Design the piece that closes a cable housing's sloping front and presses a rubber bush onto a 6 mm lead. The seat is a flat at 45°, rising from 2.4 mm above the housing's base at its front edge; the lead leaves square to it, crossing it 6.6 mm above the base. The bush is 8.2 mm across and 2 mm thick, and stands 0.4 mm above the seat. Two countersunk thread-forming screws, 2.5 × 7.5 mm with 4.7 mm heads, enter pilots 5.5 mm deep, 6.4 mm either side of the lead. The finished piece should continue the housing's surface: a 21 × 24 mm base with R1.5 corners and 2° draft, under a 30 mm radius crown that peaks at 12.4 mm, 9.5 mm from the front edge. It lives at about 110 °C under water jets; 30,000 a year.

Pressing the bush flat takes a stiff plate. At 2.5 mm thick, in PA6 with 30% glass, it spans only 12.8 mm between its screws. Closing the 0.4 mm gap squeezes the 2 mm bush by 20%, which seals it on the jacket.

Because the outline must run on from the housing, the plate is a slice of the same domed shape, cut parallel to the seat. That gives curved, slanting edges that moulding makes at no extra cost.

The lead's hole is 6.2 mm at the seat, small enough to back the 8.2 mm bush all round, and opens to 6.4 mm outside as draft. There, in a flat outer face, it would break out through the plate's front edge, which lies only 3.18 mm from the lead's axis against the hole's radius of 3.2 mm, and leave a broken knife edge against the jacket. So the outer face is sunk by 0.8 mm, 5 mm wide, from the hole to the front edge: that leaves a flat lip 0.87 mm wide at its narrowest.

The 90° countersinks sink the heads flush and leave 1.5 mm of plate beneath them. The 2.7 mm holes let the screws pass freely, with 5 mm left to bite in pilots of 5.5 mm.

The part in FreeCAD (millimetres):

```python
"""Encoder outlet plate, built with its seat on z = 0 and the lead along z; x climbs the slope.

mouth() and dome() are in the housing's frame: x runs back from its front edge, z up from its base.
"""

import math

import FreeCAD as App
import Part
from FreeCAD import Vector

FRAME = 60
SIGNAL = dict(l=21, w=24, h=12.4, crown=30, apex=9.5, mouth=8.4, plate_y=6.4)
OUTLET_DRAFT = 2
OUTLET_R = 1.5
SILL = 2.4
PLATE_T = 2.5
SLOPE = 45
TAPPER_HEAD = 4.7
LEAD_HOLE = 6.2
SINK_W = 5
SINK_DEPTH = 0.8  # without it the lead's hole breaks out through the front edge


def mouth(size):
    """The plate's outer face, at the cable; z points out along the cable."""
    c = math.cos(math.radians(SLOPE))
    return App.Placement(
        Vector(size["mouth"] - SILL - PLATE_T / c, 0, size["mouth"]),
        App.Rotation(Vector(0, 1, 0), -SLOPE),
    )


def outline(size, z):
    """The outlet's rounded rectangle at height z, drawn in by the draft."""
    r = OUTLET_R - z * math.tan(math.radians(OUTLET_DRAFT))
    x0, x1 = OUTLET_R, size["l"] - OUTLET_R
    y = size["w"] / 2 - OUTLET_R
    corners = [(x1, y, 0), (x0, y, 90), (x0, -y, 180), (x1, -y, 270)]
    arcs = [Part.makeCircle(r, Vector(cx, cy, z), Vector(0, 0, 1), a, a + 90) for cx, cy, a in corners]
    edges = []
    for arc, following in zip(arcs, arcs[1:] + arcs[:1]):
        edges += [arc, Part.makeLine(arc.Vertexes[-1].Point, following.Vertexes[0].Point)]
    return Part.Wire(edges)


def dome(size):
    """The shape that an outlet and its plate fill together."""
    body = Part.makeLoft([outline(size, 0), outline(size, size["h"] + 1)], True, True)
    center = Vector(size["apex"], 0, size["h"] - size["crown"])
    body = body.common(Part.makeSphere(size["crown"], center, Vector(0, -1, 0)))
    crown = next(f for f in body.Faces if isinstance(f.Surface, Part.Sphere))
    return body.makeFillet(0.8, crown.Edges)


def plate_screws(size):
    return [(0, side * size["plate_y"]) for side in (-1, 1)]


size = SIGNAL

seat = (mouth(size) * App.Placement(Vector(0, 0, -PLATE_T), App.Rotation())).inverse()
plate = dome(size).transformed(seat.toMatrix())
plate = plate.common(Part.makeBox(FRAME, FRAME, PLATE_T, Vector(-FRAME / 2, -FRAME / 2, 0)))

# sunk from the lead's hole to the front edge
plate = plate.cut(Part.makeBox(FRAME, SINK_W, SINK_DEPTH, Vector(-FRAME, -SINK_W / 2, PLATE_T - SINK_DEPTH)))
plate = plate.cut(Part.makeCone(LEAD_HOLE / 2, LEAD_HOLE / 2 + 0.1, PLATE_T))
for x, y in plate_screws(size):
    hole_r, head_r = 2.7 / 2, TAPPER_HEAD / 2
    plate = plate.cut(Part.makeCylinder(hole_r, PLATE_T, Vector(x, y, 0)))
    sink = head_r - hole_r
    plate = plate.cut(Part.makeCone(hole_r, head_r, sink, Vector(x, y, PLATE_T - sink)))

result = plate
Part.show(result)
```
